Each of the two hinges of a water-carrying arch turns in a fixed block, which also passes 2 L/min at up to 3 bar and 40 °C into the turning shank; 4,000 blocks are needed a year. From the hinge axis and the block's middle plane (angles from upright toward the crown), the shank is 15.92 mm with a 5 mm wide water groove in the middle and 2 mm grooves 5 mm to each side for O-rings, which measure 16.6 mm across in them; friction washers of 26 mm press both faces, 15 mm apart, with 740 N, three 6.97 mm pins enter at radius 19 (106°, 234°, −54°), an M10 × 1 hose tail seats 22 mm out at 138°, and a cover, whose inner face lies 24.1 mm below the axis, is held by an M4 screw from below, 2 mm neckward. When someone leans on the arch at its stop, the shank is pushed sideways with up to 1,200 N, 10 mm outboard of the middle plane.

The grooves leave little plain bearing. Between them and the entry ramps, 1.4 mm of land on each side of the middle carries the shank. The push comes from outside the block and levers about 2,000 N onto the outer lands, which is 2,000 / (16 × 1.4) = 90 MPa. Acetal would give way under that. Brass holds it, seals well and cuts fast, so I mill the block from C360 flat bar.

The bore is reamed to 16 mm, which gives 0.08 mm of play. Ramps of 30° at both mouths let the O-rings ride in. The 4 mm port opens into a V-groove, so the rings never rub over its edge.

The outline is a belt round the bearing, the three pin holes, the hose port and the sole. The pin holes are 7 mm and reamed. The hose thread is 9 mm deep, and the M4 thread in the sole 8.6 mm.

CAD program (build123d, mm):

```python
"""Swivel block. X points toward the neck and Y up; the functions below call them y and z.
Z runs along the hinge axis from one face, so the middle plane lies at Z = 7.5."""

import math
from build123d import *

BEARING_D = 16
SEAL_RAMP, SEAL_RAMP_L, RELIEF_W, PORT_D = 30, 1.1, 6, 4  # the O-rings ride in on ramps, and pass the port in a V-groove that keeps them off its edge
BLOCK_T = 15
BLOCK_RING_R, BLOCK_LOBE_R, BLOCK_PORT_R, BLOCK_PORT_W, BLOCK_PORT_DEPTH = 14.5, 5.5, 22, 17, 10.5
BLOCK_CORNER_R, BLOCK_SOLE, BLOCK_SOLE_W, SOLE_SCREW_Y, SOLE_TAPPED, SOLE_DRILLED = 2, -23.9, 8, 2, 8.6, 10.2  # one screw from below holds the cover
POST_R = 19
POST_PIN_D = 7
M4_TAP_DRILL = 3.3
POST_ANGLES = [106, 234, -54]  # of the three pins
RAMP_ANGLE = 48
TAIL_D = 10
TAIL_PITCH = 1
TAIL_TAPPED = 9
UP = (Align.CENTER, Align.CENTER, Align.MIN)
SIDES = (-1, 1)


def sin(degrees):
    return math.sin(math.radians(degrees))


def cos(degrees):
    return math.cos(math.radians(degrees))


def tan(degrees):
    return math.tan(math.radians(degrees))


def dial(angle, radius):
    """A place round the hinge axis as (y, z); the angle counts from upright toward the crown."""
    return (-radius * sin(angle), radius * cos(angle))


def turned(*profile, mode=Mode.ADD):
    """Revolves (radius, z) corners about Z."""
    with BuildSketch(Plane.XZ) as section:
        Polygon(*profile, align=None)
    revolve(section.sketch, Axis.Z, mode=mode)


def drilled_hole(d, depth):
    """Cut at the current places toward +Z, with the drill's point beyond its depth."""
    with BuildPart(mode=Mode.PRIVATE) as bit:
        turned((0, 0), (d / 2, 0), (d / 2, depth), (0, depth + d / 2 * tan(31)))
    add(bit.part, mode=Mode.SUBTRACT)


PORT_ANGLE = 90 + RAMP_ANGLE
POSTS = [dial(angle, POST_R) for angle in POST_ANGLES]


def block_outline():
    """The corners of the swivel block, counter-clockwise, and the radius at each."""
    r = BLOCK_CORNER_R
    (py, pz), (sy, sz) = dial(PORT_ANGLE, BLOCK_PORT_R - r), dial(PORT_ANGLE + 90, BLOCK_PORT_W / 2 - r)
    corners = [(py - sy, pz - sz), (py + sy, pz + sz), *((SOLE_SCREW_Y + side * BLOCK_SOLE_W / 2, BLOCK_SOLE + r) for side in SIDES)]
    return [((0, 0), BLOCK_RING_R), (POSTS[0], BLOCK_LOBE_R), *((corner, r) for corner in corners), (POSTS[1], BLOCK_LOBE_R), (POSTS[2], BLOCK_LOBE_R)]


def belt(circles):
    """Where a belt round these circles meets and leaves each: (centre, radius, arrival, departure)."""
    normals = []
    for (a, ra), (b, rb) in zip(circles, circles[1:] + circles[:1]):
        angle = math.atan2(b[1] - a[1], b[0] - a[0]) - math.acos((ra - rb) / math.dist(a, b))
        normals.append((math.cos(angle), math.sin(angle)))
    return [(c, r, *((c[0] + r * n[0], c[1] + r * n[1]) for n in (normals[k - 1], normals[k]))) for k, (c, r) in enumerate(circles)]


def wrapped(circles):
    """The face inside a belt round these circles."""
    wraps = belt(circles)
    with BuildSketch() as face:
        with BuildLine():
            for (_, radius, arrival, departure), following in zip(wraps, wraps[1:] + wraps[:1]):
                RadiusArc(arrival, departure, -radius)
                Line(departure, following[2])
        make_face()
    return face.sketch


RELIEF_R = BEARING_D / 2 + RELIEF_W / 2 * tan(SEAL_RAMP)

y, z = dial(PORT_ANGLE, 1)
bore, mouth, middle = BEARING_D / 2, BEARING_D / 2 + SEAL_RAMP_L * tan(SEAL_RAMP), BLOCK_T / 2
with BuildPart() as block:
    with BuildSketch():
        add(wrapped(block_outline()))
        with Locations(*POSTS):
            Circle(POST_PIN_D / 2, mode=Mode.SUBTRACT)
    extrude(amount=BLOCK_T)
    turned((0, 0), (mouth, 0), (bore, SEAL_RAMP_L), (bore, middle - RELIEF_W / 2), (RELIEF_R, middle), (bore, middle + RELIEF_W / 2), (bore, BLOCK_T - SEAL_RAMP_L),
           (mouth, BLOCK_T), (0, BLOCK_T), mode=Mode.SUBTRACT)
    with Locations(Plane((y * BLOCK_PORT_R, z * BLOCK_PORT_R, middle), z_dir=(-y, -z, 0))):
        Cylinder(TAIL_D / 2, TAIL_TAPPED, align=UP, mode=Mode.SUBTRACT)
        drilled_hole(TAIL_D - TAIL_PITCH, BLOCK_PORT_DEPTH)
        Cylinder(PORT_D / 2, BLOCK_PORT_R, align=UP, mode=Mode.SUBTRACT)
    with Locations(Plane((SOLE_SCREW_Y, BLOCK_SOLE, middle), z_dir=(0, 1, 0))):  # M4
        Cylinder(2, SOLE_TAPPED, align=UP, mode=Mode.SUBTRACT)
        drilled_hole(M4_TAP_DRILL, SOLE_DRILLED)

result = block.part
```
